- A pad between a child's calf and the leg of a powered walking exoskeleton.
- The calf measures up to 350 mm round, in clothes. The pad must open fully, since the child cannot push a foot through it.
- In front it lies in a rigid shell of 62 mm inside radius, 84 mm high, that spans 50° to each side of the middle. It must come off the shell for washing.
- A 40 mm strap goes round the outside and draws it shut. Its middle lies 33 mm below the shell's.
- Push on the front: 900 N for a moment, if the knee's 130 N·m all reaches the calf 145 mm below the joint.
- Worn against clothing, indoors, for two hours at a time.
- 6 a year.

A soft band that opens at the back answers both the fit and the washing. It is one strip of 8 mm foam, about 444 x 114 mm, cut flat and heat-set over a former so that it keeps its curve while it is open.

It stands past the shell by 20 mm at the bottom all round, and by 10 mm at the top in front, where the shell is: 114 mm high there, 104 mm behind the calf. At the shell's own 84 mm, its hard rims could meet the leg once the foam is pressed, and the strap would run 11 mm past the pad's lower edge; as it is, the pad runs 9 mm past the strap's. Behind, the top edge stays level with the shell's: with the thigh at its shortest and the knee bent 100°, 10 mm more would run about 7 mm into the thigh cuff's shell. At the sides of the calf the top edge slopes from one height to the other. The front follows the shell's 62 mm radius to within 2 mm, which the foam takes up, and hook tape holds it in place.

The ends lap by 40 mm behind the calf. The inner end is set 8.2 mm further in, one layer and its tape, so the two ends lie flat on each other. Closed like this, the band is about 380 mm round inside. A thinner calf takes more lap.

At 900 N the front sees about 0.13 MPa over the projected 83 x 84 mm that the shell backs. Skin will not bear that for long, so peak pressure has to be tried on a wearer.

CAD program (FreeCAD, mm):

```python
"""Calf cuff."""

import math
import FreeCAD as App
import Part
from FreeCAD import Vector

PAD_T = 8
TAPE_T = 0.2
CALF_Y = (12, 28)
CALF_R = 62
CALF_L = 84


def side_of(route, left):
    """The edges that run so far to the left of a route of corners (x, y, radius), each a left turn of 90 degrees."""
    points = [Vector(p[0], p[1], 0) for p in route]
    headings = [(b - a).normalize() for a, b in zip(points, points[1:])]
    edges = []
    start = points[0] + Vector(-headings[0].y, headings[0].x, 0) * left
    for corner, point, u, v in zip(route[1:-1], points[1:-1], headings, headings[1:]):
        radius = corner[2] - left
        centre = point + (v - u) * corner[2]
        a, b = centre - v * radius, centre + u * radius
        middle = centre + (u - v) * (radius / math.sqrt(2))
        edges.append(Part.LineSegment(start, a).toShape())
        edges.append(Part.Arc(a, middle, b).toShape())
        start = b
    end = points[-1] + Vector(-headings[-1].y, headings[-1].x, 0) * left
    edges.append(Part.LineSegment(start, end).toShape())
    return edges, points[0] + Vector(-headings[0].y, headings[0].x, 0) * left, end


def ribbon(route, thick):
    """The section of a strip that follows a route."""
    outer, outer_start, outer_end = side_of(route, -thick / 2)
    inner, inner_start, inner_end = side_of(route, thick / 2)
    end_cap = Part.LineSegment(outer_end, inner_end).toShape()
    start_cap = Part.LineSegment(inner_start, outer_start).toShape()
    return Part.Face(Part.Wire(outer + [end_cap] + inner[::-1] + [start_cap]))


CUFF_HALF, CUFF_REAR = CALF_R - PAD_T / 2, CALF_Y[0] - CALF_Y[1] - CALF_R + PAD_T / 2
CUFF_TONGUE = CUFF_REAR + PAD_T + TAPE_T
CALF_CUFF_ROUTE = ((-10, CUFF_TONGUE), (CUFF_HALF, CUFF_TONGUE, 40), (CUFF_HALF, CUFF_HALF, CUFF_HALF - 4.2), (-CUFF_HALF, CUFF_HALF, CUFF_HALF - 4.2),
                   (-CUFF_HALF, CUFF_REAR, 48), (30, CUFF_REAR))
# Z runs down the leg. The pad stands past the shell's rims, 10 at the top and 20 at the bottom, where the strap is
CUFF_TOP, CUFF_BOTTOM = -CALF_L / 2 - 10, CALF_L / 2 + 20
# Behind the calf the top edge stays level with the shell's, clear of the thigh cuff; it slopes up from y = -20 to y = 0
corners = [(-90, -CALF_L / 2), (-20, -CALF_L / 2), (20, -CALF_L / 2 - 20), (-90, -CALF_L / 2 - 20)]
outline = Part.makePolygon([Vector(-CALF_R - 1, y, z) for y, z in corners + corners[:1]])
behind = Part.Face(outline).extrude(Vector(2 * (CALF_R + 1), 0, 0))

piece = ribbon(CALF_CUFF_ROUTE, PAD_T).extrude(Vector(0, 0, CUFF_BOTTOM - CUFF_TOP))
piece.translate(Vector(0, 0, CUFF_TOP))

result = piece.cut(behind)
Part.show(result)
```
